A service opening in the side of an electrical cabinet is closed by a flat, screwed cover. Keep mist and running drips out between the two.

All positions are from the opening's centre:
- opening in the upright wall: 316 mm wide, 200 mm high;
- cover: 388 × 236 mm, held 2 mm off the wall when its screws are tight;
- six M5 screws: four at ±176 mm across and ±100 mm up, two in the middle at ±109 mm up;
- the seal must stay in place when the cover is taken off, and must not show beyond the cover's edge;
- the painted sheets are not perfectly flat;
- one per cabinet, 60 cabinets a year.

Painted sheet needs a soft seal that follows its unevenness. Closed-cell sponge 3 mm thick, squeezed by a third to 2 mm, does that with modest screw force; open-cell sponge would soak up the drips. An adhesive face holds it on the wall while the cover is off.

The frame is 386 × 234 mm outside, 1 mm inside the cover's edge all round, and its inner edge follows the 316 × 200 mm opening. That makes the sides 35 mm wide and the top and bottom 17 mm. The middle screws pass through the narrow parts, and their 5.5 mm holes leave more than 5 mm of sponge on either side, so the seal isn't broken there.

It is laser-cut in one piece, which avoids corner joints and a cutting die.

CAD program (CadQuery, mm):

```python
"""Cover gasket. Under the side cover. x runs along the wall, y up and z outward from the wall's face; the opening's centre is at x = -154, y = 450."""

import cadquery as cq

GASKET_T = 3
COVER_YS, COVER_ZS, COVER_RIM = (-330, 22), (350, 550), 18  # service cover on the right
CLEAR = {3: 3.4, 4: 4.5, 5: 5.5, 6: 6.6, 8: 9, 10: 11}


def block(x0, x1, y0, y1, z0, z1, corner):
    return (
        cq.Workplane("XY")
        .box(x1 - x0, y1 - y0, z1 - z0, centered=False)
        .edges("|Z")
        .fillet(corner)
        .translate((x0, y0, z0))
    )


COVER_SCREWS = [(y, z) for y in COVER_YS for z in COVER_ZS] + [(sum(COVER_YS) / 2, z + side * COVER_RIM / 2) for z, side in zip(COVER_ZS, (-1, 1))]


def gasket_frame(outside, inside):
    """outside, inside: from and to in x, from and to in y."""
    return block(*outside, 0, GASKET_T, corner=6).cut(block(*inside, 0, GASKET_T, corner=4))


(front, rear), (low, high), rim = COVER_YS, COVER_ZS, COVER_RIM - 1
screw_holes = cq.Workplane("XY").pushPoints(COVER_SCREWS).circle(CLEAR[5] / 2).extrude(GASKET_T)

result = gasket_frame(
    (front - rim, rear + rim, low - rim, high + rim),
    (front + COVER_RIM, rear - COVER_RIM, low, high),
).cut(screw_holes)
```
